Wanted: the shaft of a flooded thruster motor, 500 a year. Measure from the front face of the front bearing, aft positive.

- Bearings with 8 mm bore sit at 0 to 5 and 44.9 to 49.9. The shaft must slide through them at assembly.
- A collar 8 mm wide, with an M4 set screw, is centred at −5.1. It takes thrust astern.
- The end ring drives the shaft through a 2 mm cross pin at 53.
- The propeller's hub has an 8 mm bore that narrows to 6.1 mm at 108.7, where it pushes forward on the shaft. A 3 mm cross pin at 99.2 drives it.
- The hub ends at 111.7, a 1.6 mm washer follows, and then an M6 nut that takes 7 mm of thread.

Peak torque is 2.2 N m, and thrust is 108 N both ways. Sea water reaches all of it. There is free room ahead to −18.

Sea water and two bearing seats suggest ground 316 bar of 8 f7. It slides through the bearings as bought, so the lathe only works on the ends.

The rear is stepped down at 108.7 to an M6 stud. The step takes the hub's push ahead. A relief, 4.6 mm across and 2 mm long, lets the thread run out before it. Astern, 108 N on that neck is 6.5 N/mm², apart from the nut's preload.

At 2.2 N m the full bar sees 22 N/mm² in torsion. Across the 3 mm pin hole the net section sees about 32. Both are low, so plain cross holes will do, and splines or keyways aren't needed. The two holes point the same way as the collar's flat, and one set-up cuts all three.

The flat is 5 mm long and 0.4 mm deep. It gives the set screw a firm seat and keeps its burr below the surface, so the shaft still comes out through the bearings. The front end is at −9.5, just past the collar.

CAD program (build123d, mm):

```python
"""Shaft. z = 0 is the front end, 9.5 mm ahead of the front bearing's front face. The places in _X count from 1.5 mm ahead of that face, and SET_X from SEAM_X."""

from build123d import *

EDGE = 0.3
LEAD_IN = 0.5
WEB_TO = 4.5
MOTOR_PILOT_L = 3
SEAM_X = 51
RING_L = 10
SET_X = 3.5
RING_PIN_D = 2
SHAFT_D, SHAFT_X, SHAFT_PLAY = 8, -8, 0.02  # ground bar 8 f7, which slides through the bearings
FLAT_DEPTH, FLAT_L = 0.4, 5
SHIM_T = 1
END_PLAY = 0.1
COLLAR_L = 8
SHAFT_R = (SHAFT_D - SHAFT_PLAY) / 2
FLAT_R = SHAFT_D / 2 - FLAT_DEPTH
PILOT_X = WEB_TO - MOTOR_PILOT_L
COLLAR_X = PILOT_X - END_PLAY - SHIM_T - COLLAR_L / 2
CONE_X = SEAM_X + RING_L
CONE_L = 33
HUB_GAP = 0.2
HUB_LIP = 3
HUB_X = CONE_X + CONE_L + HUB_GAP
HUB_L = 19
PIN_D = 3
PIN_X = HUB_X + 6.5
WASHER_X = HUB_X + HUB_L
WASHER_T = 1.6
NUT_X = WASHER_X + WASHER_T
STUD_D = 6
STUD_L = 7
STUD_RELIEF_D = 4.6
STUD_RELIEF_L = 2
STEP_Z, SHAFT_L = WASHER_X - HUB_LIP - SHAFT_X, NUT_X + STUD_L - SHAFT_X
SHAFT_HOLES = [(RING_PIN_D, SEAM_X + SET_X - SHAFT_X), (PIN_D, PIN_X - SHAFT_X)]
LOW = (Align.CENTER, Align.CENTER, Align.MIN)
HIGH = (Align.CENTER, Align.CENTER, Align.MAX)


def radial(angle, r, z):
    """A place at radius r on a round piece, with its z pointing outward."""
    return Rot(0, 0, angle) * Pos(r, 0, z) * Rot(0, 90, 0)


def rims(part, radius, *heights):
    """The circular edges of that radius at those heights."""
    return [e for e in part.edges().filter_by(GeomType.CIRCLE) if abs(e.radius - radius) < 1e-3 and any(abs(e.arc_center.Z - z) < 1e-3 for z in heights)]


with BuildPart() as shaft:
    Cylinder(SHAFT_R, STEP_Z, align=LOW)
    Cylinder(STUD_RELIEF_D / 2, SHAFT_L, align=LOW)
    with Locations((0, 0, SHAFT_L)):
        Cylinder(STUD_D / 2, SHAFT_L - STEP_Z - STUD_RELIEF_L, align=HIGH)
    chamfer(rims(shaft, SHAFT_R, 0) + rims(shaft, STUD_D / 2, SHAFT_L), LEAD_IN)
    chamfer(rims(shaft, SHAFT_R, STEP_Z), EDGE)
    with Locations(radial(0, FLAT_R, COLLAR_X - SHAFT_X)):
        Box(FLAT_L, SHAFT_D, 1, align=LOW, mode=Mode.SUBTRACT)
    for d, z in SHAFT_HOLES:
        with Locations(radial(0, 0, z)):
            Hole(d / 2)

result = shaft.part
```
